On each leg of a coil tong hangs a steel flap of about 17 kg that feels the coil's face, and two of these lugs carry it on a 16 mm hinge pin between leg plates whose inner faces are 166 mm apart. Taking the pin's axis as datum, the flap's back lies 28 mm toward the coil and reaches 20 mm up, and the round end of the lifting arm, of 65 mm radius, turns about a point 99 mm above and 26 mm toward the coil. The flap swings about 1° each time a coil is gripped and gets knocked by coil edges; 80 lugs are needed a year.

The load is small, so shape and fit matter more than strength. The lug is 12 mm S355, laser cut: a 16 mm radius round the pin leaves 8 mm of metal about the hole, and straight flanks widen to a foot 40 mm long on the flap's back.

The long foot gives the weld a lever against knocks that twist the flap. It can't grow upward, because its top corner is already level with the flap's upper edge, and passes the arm's end at about 14 mm.

The laser leaves the holes at 14 mm. Both lugs are welded to the flap first, and their holes are then drilled out and reamed in line to 16 mm. Finished before welding, they would need a looser pin, and the knocks would wear its play larger. The switch that reads the flap would hardly notice: it sits 866 mm below the pin, where 1° is 15 mm of movement.

The part in build123d (millimetres):

```python
"""Feeler lug, its hole drawn at the size reamed after welding."""

import math
from build123d import *

FEELER_GAP = 2
FEELER_PIVOT, FEELER_LUG_R, FEELER_LUG_FOOT, FEELER_LUG_T = (26, -99), 16, 40, 12
FEELER_PIN_D = 16
FEELER_BACK = FEELER_PIVOT[0] + FEELER_GAP


def polar(r, angle, at=(0, 0)):
    return at[0] + r * math.cos(math.radians(angle)), at[1] + r * math.sin(math.radians(angle))


def wrap(wheels):
    """The outline that a string takes counter-clockwise round circles (x, y, r); r = 0 is a corner, r < 0 a hollow."""
    runs = []
    for a, b in zip(wheels, wheels[1:] + wheels[:1]):
        normal = math.degrees(math.atan2(b[1] - a[1], b[0] - a[0]) - math.acos((a[2] - b[2]) / math.dist(a[:2], b[:2])))
        runs.append((polar(a[2], normal, a), polar(b[2], normal, b), normal))
    with BuildSketch() as sketch:
        with BuildLine():
            for wheel, before, after in zip(wheels, runs[-1:] + runs, runs):
                if wheel[2]:
                    turn = (after[2] - before[2]) % 360 - 360 * (wheel[2] < 0)
                    ThreePointArc(before[1], polar(wheel[2], before[2] + turn / 2, wheel), after[0])
                Line(after[0], after[1])
        make_face()
    return sketch.sketch


def drill(places, d, depth=None):
    with Locations(*places):
        Hole(d / 2, depth)


with BuildPart() as part:
    extrude(wrap([(-FEELER_BACK, -FEELER_LUG_FOOT / 2, 0), (0, 0, FEELER_LUG_R), (-FEELER_BACK, FEELER_LUG_FOOT / 2, 0)]), amount=FEELER_LUG_T)
    drill([(0, 0)], FEELER_PIN_D)

result = part.part
```
